Rear bearing carrier for a robot wrist motor, three to an arm, 900 a year. Heights are from the rear face of the motor sleeve, angles from the joint's side port, anticlockwise seen from the rear, both about the shaft.

The sleeve's bore is 50.04. Three M3 threads lie level with its face on a 61 circle, at 67.5°, 180° and 292.5°. The bearing, 26 × 5, starts at −1.5. A clutch 28 across turns from 5.5 up. The housing is 70 inside.

A brake solenoid, 14 long and 10 wide, lies radially at 124°, its inner end at radius 19 and its underside at 4. Its two ears, 1 mm higher, have M2 screws at radius 29.5 along that line, 7.5 to each side. Its pin takes about 15 N sideways, and a blow of 0.03 J.

The motor's plug, in a bush 12 across, passes at 236°, radius 22.5. The port's cables pass beyond 27 mm at 0°.

The bearing must run true to the stator, so one piece carries the bearing seat and a 50 mm pilot that enters the sleeve by 1.5 mm. Both are turned in one setting from 6061. The bearing's seat is 5.1 mm deep, and a lip behind it, open to 23 mm, stops the outer ring.

The plate is 68 mm across and 5 mm thick, which stays 0.5 mm below the clutch. Three 3.4 mm holes take the fixing screws. One side is cut off flat at 27 mm for the port's cables, and a 12 mm hole lets the motor's plug through in its bush.

The solenoid lies in a milled groove, 1 mm deep and 10.04 mm wide. That brings its underside to the right height, and the groove's flanks take the pin's side load and blow. Two M2 screws only hold it down. The groove runs out at the rim, so a cutter can enter from the side.

The part in CadQuery (millimetres):

```python
"""Small end shield. The motor sleeve's rear face lies at z = 11; +z points to the rear, and +x to the side port."""

import math
import cadquery as cq


class Small:
    """Wrist module. Origin where barrel and side port meet; output toward -z, port toward +x."""
    r, wall = 38.5, 3.5
    web_top = -14.5
    stator, stack, winding = 50, 14, 4
    bearing, bearing_width = 26, 5  # 6803
    sleeve_top, shield_top, shield_flat = 11, 16, 27
    post_circle, posts = 61, (67.5, 180, 292.5)
    star, brake_angle = 35, 124
    solenoid = (14, 10, 6.6)
    phase_angle, phase_r = 236, 20.5
    phase_hole = 10.5  # the motor's plug is 9.4 across


LEAD = 0.5
SLIP = 0.04
BEARING_FIT = 0.01
LEAD_BUSH = 1.5
LEAD_BUSH_OUT = 2
SOLENOID_EARS = (10.5, 7.5)
SOLENOID_SEAT = 1
SEAT_CORNER = 3.5

J = Small
J.stack_z = J.web_top + 1 + J.winding
J.rear_bearing = J.stack_z + J.stack + J.winding + 1
J.solenoid_r = J.star / 2 + 1.5
CLEAR = {3: 3.4}


def polar(r, angle, z=0):
    return (r * math.cos(math.radians(angle)), r * math.sin(math.radians(angle)), z)


def end_shield_profile(J):
    r, bore, seat, lip = J.r - J.wall - 1, (J.bearing - BEARING_FIT) / 2, J.rear_bearing + J.bearing_width, J.bearing / 2 - 1.5
    return [(bore, J.rear_bearing), (J.stator / 2, J.rear_bearing), (J.stator / 2, J.sleeve_top), (r, J.sleeve_top),
            (r, J.shield_top), (lip, J.shield_top), (lip, seat + 0.1), (bore, seat + 0.1)]


def solenoid_place(J):
    return cq.Workplane(cq.Plane(origin=(0, 0, J.shield_top), xDir=polar(1, J.brake_angle), normal=(0, 0, 1)))


def solenoid_seat(J):
    """A groove whose flanks take the side load off the solenoid's screws."""
    length, width = J.solenoid[0] + 3 * SEAT_CORNER, J.solenoid[1] + SLIP
    return (
        solenoid_place(J)
        .center(J.solenoid_r - SEAT_CORNER + length / 2, 0)
        .rect(length, width)
        .extrude(-SOLENOID_SEAT)
        .edges("|Z")
        .fillet(SEAT_CORNER)
    )


shield = (
    cq.Workplane("XZ")
    .polyline(end_shield_profile(J))
    .close()
    .revolve(360, (0, 0, 0), (0, 1, 0))
)
shield = shield.faces("<Z").edges(cq.selectors.RadiusNthSelector(0)).chamfer(LEAD)
shield = shield.faces("<Z").edges(cq.selectors.RadiusNthSelector(-1)).chamfer(0.3)
shield = shield.edges(cq.selectors.RadiusNthSelector(-1)).chamfer(0.3)

# the harness passes here
shield = shield.cut(cq.Workplane("YZ").workplane(offset=J.shield_flat).rect(4 * J.r, 4 * J.r).extrude(J.r))

shield = shield.cut(solenoid_seat(J))

back = cq.Workplane("XY", origin=(0, 0, J.shield_top))
shield = (
    shield.copyWorkplane(back)
    .pushPoints([polar(J.post_circle / 2, a)[:2] for a in J.posts])
    .hole(CLEAR[3])
)
shield = (
    shield.copyWorkplane(solenoid_place(J))
    .pushPoints([(J.solenoid_r + SOLENOID_EARS[0], s * SOLENOID_EARS[1]) for s in (1, -1)])
    .hole(2)
)
shield = (
    shield.copyWorkplane(back)
    .pushPoints([polar(J.phase_r + LEAD_BUSH_OUT, J.phase_angle)[:2]])
    .hole(J.phase_hole + LEAD_BUSH)
)

result = shield
```
